The rear of the turret's pitch motor carries an exposed angle sensor, and visitors can reach it. It needs a cap.

Take the motor's rear face as zero. The motor is 66 mm in diameter and has a fixed centring rim, 53.9 mm across and 1.5 mm high. Four M3 screws on a 60 mm circle, at 45° to the cable direction, hold the cap and the motor's end together. Inside the rim, the rotating nut reaches 7.5 mm out and the fixed sensor parts 7 mm, all within a 53 mm circle.

Two cables leave sideways, 3.2 and 2.5 mm thick. One lies on the cable direction and the other 18° round from it. Both already have their plugs on when the cap is fitted.

There is no load beyond handling. Fifty a year.

A shallow cup covers the sensor and continues the motor's outline. At 50 a year it is turned from 6061-T6 bar, then drilled and notched on the mill, with no tooling to pay for. It is anodised grey.

The cup is 10.5 mm high with a 1.5 mm floor, so it is 9 mm deep inside. The spinning nut keeps 1.5 mm of clearance. The 54 mm bore slips over the motor's rim and centres the cap before the screws go in.

The wall is 6 mm thick because the screws pass through it; a 3.4 mm hole leaves 1.3 mm on each side.

The cables have plugs on, so a closed hole would not do. I cut a 26 mm wide notch through the wall, open toward the motor, and the cap goes straight on over both leads. The floor stays whole behind the notch, and the nearest screw holes are more than 6 mm from its edges.

The model, in build123d:

```python
"""Encoder cover.

z = 0 is the mounting face at the motor's other end. The rear face, the brief's zero, lies at z = -55.5,
and the cap reaches out from it toward -z. The cable direction is +x.
"""

from math import cos, dist, radians, sin
from build123d import *

CLEAR = {2: 2.4, 3: 3.4, 4: 4.5, 5: 5.5}
LEAD_IN = 0.4
CAN_D = 66
CAN_PCD = 60
STATOR_D = 54
SHIELD_Z = -55.5
COVER_END = -66
COVER_FLOOR = 1.5
COVER_NOTCH = 26


def outline(corners, plane=Plane.XY):
    """A closed outline through corners (x, y) or (x, y, radius)."""
    with BuildSketch(plane) as sketch:
        Polygon(*[c[:2] for c in corners], align=None)
        for radius in sorted({c[2] for c in corners if len(c) > 2}):
            spots = [c[:2] for c in corners if c[2:] == (radius,)]
            fillet([v for v in sketch.vertices() if min(dist(s, (v.X, v.Y)) for s in spots) < 1e-6], radius)
    return sketch.sketch


def chamfered(corners):
    """A turned profile (r, z), in which a third number breaks that corner."""
    points = []
    for before, corner, after in zip(corners[-1:] + corners[:-1], corners, corners[1:] + corners[:1]):
        if len(corner) == 2:
            points.append(corner)
            continue
        for other in (before, after):
            share = corner[2] / dist(corner[:2], other[:2])
            points.append(tuple(a + (b - a) * share for a, b in zip(corner[:2], other[:2])))
    return points


def section(corners):
    """The half section of a round piece about z."""
    return outline(chamfered(corners), Plane.XZ)


def on_circle(diameter, count=4, start=45):
    return [(diameter / 2 * cos(radians(start + k * 360 / count)), diameter / 2 * sin(radians(start + k * 360 / count))) for k in range(count)]


ON_FLOOR = (Align.CENTER, Align.CENTER, Align.MIN)
COVER_PROFILE = [(0, COVER_END), (CAN_D / 2, COVER_END, LEAD_IN), (CAN_D / 2, SHIELD_Z, LEAD_IN), (STATOR_D / 2, SHIELD_Z, LEAD_IN),
                 (STATOR_D / 2, COVER_END + COVER_FLOOR), (0, COVER_END + COVER_FLOOR)]

with BuildPart() as part:
    revolve(section(COVER_PROFILE), Axis.Z)
    with Locations(*on_circle(CAN_PCD)):
        Hole(CLEAR[3] / 2)
    with Locations((CAN_D / 2, 0, COVER_END + COVER_FLOOR)):  # it goes on over the two leads
        Box(20, COVER_NOTCH, SHIELD_Z - COVER_END, align=ON_FLOOR, mode=Mode.SUBTRACT)

result = part.part
```
